The fence, sliding doors and switch stand of a welding cell are made of square steel tube, and their open ends need closing. There are 40 such ends in each cell, so 480 a year.

The tube is 50 mm square outside with a 3 mm wall, 6 mm outside corner radius and 3 mm inside; only the stand's three legs have a 4 mm wall and an 8 mm outside radius. The ends are sawn square, and may be a little out. Posts end at 1,750 mm, about head height; door ends slide past hands.

The closure has to keep dust and spatter out of the tube for the life of the fence, and mustn't work loose when knocked. No edge may stand out past the tube. It's painted together with the frame, and carries no load.

A plastic plug is cheaper, but it can be knocked out and melts under spatter. The frames are welded and painted anyway, so I close the ends with a welded steel plate.

It is 48 mm square, 1 mm smaller than the tube on every side. That small step gives the weld a corner to sit in, so the bead needn't bulge past the tube, and it hides a cap set slightly off centre. The opening is at most 44 mm wide, so the cap still rests on at least 2 mm of wall along every side, and on about 1.6 mm at the corners.

The thickness is 3 mm, the same as the wall of nearly all the tubes, so both edges melt evenly. The corners have a 6 mm radius, like most of the tubes, and leave no point to catch a hand. I use S235 and cut the caps by laser; 480 a year nest easily into offcuts and don't justify a stamping tool.

The model, in CadQuery:

```python
"""Tube cap."""

import cadquery as cq

TUBE = 50
TUBE_WALL = 3

t = TUBE_WALL

result = (
    cq.Workplane("XY")
    .rect(TUBE - 2, TUBE - 2)
    .extrude(t)
    .edges("|Z")
    .fillet(6)
)
```
